Three bought items need a home in the tail of a mobile robot: the main breaker, a charging socket and an exhaust fan. Design the panel that carries them.

The panel sits in a recess 194 x 77 mm with its lower corners bevelled 20 mm across and 5 mm up. Taking the recess's centre as datum, M5 screws come at x = ±57, mid-height. Behind, an opening 96 x 66 mm, centred, must pass all three items.

- Breaker: body 19 x 50 mm behind the panel, rocker 13 x 26 mm, M3 threads 20.5 mm above and below its centre.
- Socket: M20 thread, 24 mm flange behind, nut 23 mm across flats in front, for panels up to 4 mm.
- Fan: 40 x 40 x 10 mm, M3 holes on a 32 mm square.

Hands push the plug and rocker with up to 50 N. Fingers must not reach the fan. Damp air. 10 a year.

The width decides the layout. Body, flange and fan add up to 19 + 24 + 40 = 83 mm in a 96 mm opening, so they stand in one row at mid-height: breaker at x = -35, socket at -11, fan at 23. That leaves 2.5 and 2 mm between them, and at least 3.5 mm at the ends.

Everything else is holes in a flat panel, so it is laser-cut from 3 mm 5052, which stands damp air. The outline is 190 x 73 mm, 2 mm inside the recess all round.

With 50 N on the socket, bending across the 96 mm opening gives about 14 MPa beside its 20.2 mm hole. The sheet hardly gives.

The fan blows through five slots 4 mm wide, too narrow for a finger. The outer ones are shorter, to follow the fan's round opening. The rocker's window has 0.3 mm of play on each side.

CAD program (build123d, mm):

```python
"""Service plate."""

import math
from functools import cache
from build123d import *

CLEAR = {2: 2.4, 2.5: 2.9, 3: 3.4, 4: 4.5, 5: 5.5, 6: 6.6}
NOSE_DEPTH = 31
PLATE_W, PLATE_H, PLATE_T, PLATE_Z = 190, 73, 12, 235
PLATE_BACK = PLATE_T - NOSE_DEPTH
SERVICE_T, BREAKER_X, SOCKET_X, FAN_X = 3, -35, -11, 23
GX_D = 20
DOWN = (Align.CENTER, Align.CENTER, Align.MAX)
PX = (1, 0, 0)
NY = (0, -1, 0)
PZ = (0, 0, 1)
SIDES = (-1, 1)
CUT = Mode.SUBTRACT


def spot(x, y, z, way=PZ):
    """A place on a face; its z axis points out of the material."""
    return Location(Plane((x, y, z), z_dir=way))


def ring(pcd, count, z, start=0, way=PZ):
    return [Rot(0, 0, start + 360 * k / count) * spot(pcd / 2, 0, z, way) for k in range(count)]


def moved(places, by):
    """The same places, further out along their own axes."""
    return [p * Pos(0, 0, by) for p in places]


def within(frame, places):
    return [frame * p for p in places]


def mirrored(half):
    return [*half, *((-u, v) for u, v in reversed(half))]


def drill(places, d, depth):
    with Locations(*places):
        Cylinder(d / 2, depth, align=DOWN, mode=CUT)


def outline(plane, points, radius=0):
    """A polygon on a plane, with rounded corners."""
    with BuildSketch(plane) as shape:
        with BuildLine():
            Polyline(*points, close=True)
        make_face()
        if radius:
            fillet(shape.vertices(), radius)
    return shape.sketch


PLATE_SCREWS = [spot(s * 57, PLATE_BACK, PLATE_Z, NY) for s in SIDES]


def plate_outline(grow=0):
    w, h = PLATE_W / 2 + grow, PLATE_H / 2 + grow
    return outline(Plane.XZ.offset(-PLATE_BACK), mirrored([(w - 20, PLATE_Z - h), (w, PLATE_Z - h + 5), (w, PLATE_Z + h)]), 4 + grow)


BREAKER_AT, SOCKET_AT, FAN_AT = (Location(Plane((x, PLATE_BACK, PLATE_Z), x_dir=PX, z_dir=NY)) for x in (BREAKER_X, SOCKET_X, FAN_X))
ROCKER = (13, 26)
BREAKER_SCREWS = [spot(0, s * 20.5, 0) for s in SIDES]
FAN_SCREWS = ring(32 * math.sqrt(2), 4, 0, 45)


@cache
def make_service_plate():
    """In the tail: main breaker, charging socket and fan.

    The recess's centre is at x = 0, z = 235, with z up; the panel's back lies at y = -19, and its front faces -y.
    """
    with BuildPart() as plate:
        extrude(plate_outline(), SERVICE_T, dir=NY)
        drill(moved(PLATE_SCREWS, SERVICE_T), CLEAR[5], SERVICE_T)
        drill(moved([SOCKET_AT], SERVICE_T), GX_D + 0.2, SERVICE_T)
        drill(moved(within(FAN_AT, FAN_SCREWS) + within(BREAKER_AT, BREAKER_SCREWS), SERVICE_T), CLEAR[3], SERVICE_T)
        with BuildSketch(Plane(BREAKER_AT * Pos(0, 0, SERVICE_T))):
            Rectangle(ROCKER[0] + 0.6, ROCKER[1] + 0.6)
        with BuildSketch(Plane(FAN_AT * Pos(0, 0, SERVICE_T))):
            for y, length in ((-14, 20), (-7, 32), (0, 36), (7, 32), (14, 20)):
                with Locations((0, y)):
                    SlotOverall(length, 4)
        extrude(amount=-SERVICE_T, mode=CUT)
    return plate.part


result = make_service_plate()
```
